A rover's wheel motor sits in a tube whose inner end must be closed, with the cable led out. Datum: the tube's end face; depths run into the tube.

- Tube mouth: 23 bore, 8 deep.
- Round it, flush with the end face, a nut of 40 outside diameter with six M2 threads, 4.8 deep, on a 35 circle. The nut may stop at any angle.
- The cable, 4 thick, must leave sideways and point roughly up the leg.
- The motor's leads end in a plug. Its socket, 12 x 3.3 x 4.7, belongs in this part.
- The motor's encoder hood, 17 across, begins at depth 5.3; the spare leads coil up in front of it.
- Sealing to IP66, with an O-ring of 20.5 x 1.5.
- Dealers take it off to change a motor.
- 800 a year.

Cable, socket and seal meet in one small part with pockets from three directions. It is printed solid in ASA on its end face, and needs no tool.

A disc, 40 across and 8 thick, covers tube and nut. Its plug reaches 6 into the mouth. The O-ring's groove leaves 1.25 for the 1.5 cord, a squeeze of 17%, and one flank slopes so that it prints without support. The plug is bored to 17.6, so it passes round the encoder's hood and leaves room for the coiled leads.

The socket sits in a pocket in the floor, where it is potted together with the cable from the side hole. Two opposite M2 screws hold the cap, their heads sunk 2.1 deep in notches. With six threads to choose from, the cable points within 30° of the leg at any position of the nut.

The part in OpenSCAD (millimetres):

```openscad
// Motor cap. Origin in its outer face; z points into the tube, whose end face
// lies at z = 8, and the cable leaves along x. Closes the tube. The loom is
// potted in its side and the loom's socket in its floor; the motor's leads are
// plugged in with the cap off, and coil up over the socket.

$fn = 192;

CLEAR = 2.4;  // clearance hole for M2
EDGE = 0.5;  // lead-in chamfers
MOTOR_HEADER = [12, 3.3, 4.7];  // width, height, length
SOCKET_D = 23;
NUT_PIN_R = 17.5;
CAP_D = 40;
CAP_H = 8;
CAP_SEAT = 2.1;
CAP_NOTCH = 4.6;
CAP_PLUG = 6;
CAP_ROOM = 17.6;
CAP_FLOOR = 7.8;
ORING_BORE = 20.5;
LOOM_D = 4;

plug = SOCKET_D / 2 - 0.1;
root = ORING_BORE / 2;
width = MOTOR_HEADER[0];
height = MOTOR_HEADER[1];
length = MOTOR_HEADER[2];
eps = 0.01;


// A box between two values on each axis.
module slab(x, y, z) {
    translate([x[0], y[0], z[0]])
        cube([x[1] - x[0], y[1] - y[0], z[1] - z[0]]);
}

module body() {
    rotate_extrude()
        polygon([
            [0, 0],
            [CAP_D / 2 - 1, 0],
            [CAP_D / 2, 1],
            [CAP_D / 2, CAP_H],
            [plug, CAP_H],
            [plug, CAP_H + 1.5],
            [root, CAP_H + 1.5],
            [root, CAP_H + 3.1],
            [plug, CAP_H + 4.3],
            [plug, CAP_H + CAP_PLUG - EDGE],
            [plug - EDGE, CAP_H + CAP_PLUG],
            [CAP_ROOM / 2, CAP_H + CAP_PLUG],
            [CAP_ROOM / 2, CAP_FLOOR],
            [0, CAP_FLOOR]
        ]);
}

// The loom's socket, with a deeper pocket for its wires.
module socket() {
    x = [-height / 2 - 0.1, height / 2 + 0.1];
    slab(x, [-width / 2 - 0.1, width / 2 + 0.1], [CAP_FLOOR - length, CAP_FLOOR + eps]);
    slab(x, [1.2 - width / 2, width / 2 - 1.2], [1.6, CAP_FLOOR + eps]);
}

module loom() {
    translate([0, 0, CAP_H / 2])
        rotate([0, 90, 0])
            cylinder(d = LOOM_D + 0.3, h = CAP_D);
}

// A screw hole, and the seat of its head, open to the rim.
module screw() {
    translate([0, 0, -eps])
        linear_extrude(CAP_SEAT + eps)
            hull()
                for (r = [NUT_PIN_R, NUT_PIN_R + CAP_NOTCH])
                    translate([r, 0])
                        circle(d = CAP_NOTCH);
    translate([NUT_PIN_R, 0, -eps])
        cylinder(d = CLEAR, h = CAP_H + 2 * eps);
}

difference() {
    body();
    socket();
    loom();
    for (angle = [90, 270])
        rotate(angle)
            screw();
}
```
